Propeller noise drowns the echoes that a quadcopter's two forward ultrasonic sensors listen for. This part screens the sensors from the front rotors. Origin: rotor centre at floor level; nose toward -y; millimetres.

- Front rotors: axes at (±56.6, -56.6), blade radius 38.1, blades between z 34 and 45. Air must pass freely from above and below.
- Sensors sit on its front at x ±50, z 62. Each has two 4.4 bosses, 8.5 above and below its axis, that pass through to a support whose front face is y -107.5.
- Side supports end in flat faces at x ±116.5, y -15, z 58.
- Stiffening bars will be made to follow its upper and lower edges.
- Keep it off the floor and below z 130.
- Mass at most 35 g.
- Five a year, for indoor use in fog and smoke.

Ultrasound bends little round edges, so a wall between blade and sensor blocks most of it, and the top and bottom can stay open for air. I cut one blank from 0.5 mm PET by laser and fold it twice over a hot form, which leaves no joints to leak.

The front panel is 234 mm wide, to meet the side supports. The wings are 98 mm long and end at y -10, which is 8.5 mm behind the front discs. The sheet is 90.8 mm high and reaches well above and below both blades and sensors.

The mass is 430 x 90.8 x 0.5 mm³ x 1.38 g/cm³ = 27 g. A 1 mm sheet would weigh 54 g and miss the limit. The thin sheet relies on its edge bars for stiffness.

The only openings are four 4.9 mm holes, which the sensor bosses nearly fill. The folds have a 1 mm inside radius.

The model, in OpenSCAD:

```openscad
// Shield. The origin lies on the front panel's outer face, at the middle of the sheet's lower edge: (0, -108, 6.6) from the brief's origin.

$fn = 96;

SHIELD_W = 234;
SHIELD_H = 94;
WING_L = 98;
SHEET_T = 0.5;
FOLD_R = 1;
SHIELD_Z = 5;
RIM_FLOOR = 1.6;
SHEET_H = SHIELD_H - 2 * RIM_FLOOR;
HORN_SPACING = 100;
HORN_Z = 62;
HORN_SCREW_R = 8.5;
SPIGOT_HOLE = 4.9;
SIDES = [-1, 1];
eps = 0.01;

// A panel from y to wing_end, with its two front corners rounded.
module folded_outline(width, y, wing_end, r) {
    hull() {
        for (s = SIDES)
            translate([s * (width / 2 - r), y + r])
                circle(r);
        translate([-width / 2, y + r])
            square([width, wing_end - y - r]);
    }
}

// The shield's sheet in plan; the front panel's outer face lies on y = 0.
module folded_band() {
    difference() {
        folded_outline(SHIELD_W, 0, WING_L, FOLD_R + SHEET_T);
        folded_outline(SHIELD_W - 2 * SHEET_T, SHEET_T, WING_L + eps, FOLD_R);
    }
}

module horn_screw_holes() {
    for (side = SIDES, s = SIDES)
        translate([
            side * HORN_SPACING / 2,
            SHEET_T + eps,
            HORN_Z - SHIELD_Z - RIM_FLOOR + s * HORN_SCREW_R
        ])
            rotate([90, 0, 0])
                cylinder(h = SHEET_T + 2 * eps, d = SPIGOT_HOLE);
}

difference() {
    linear_extrude(SHEET_H)
        folded_band();
    horn_screw_holes();
}
```
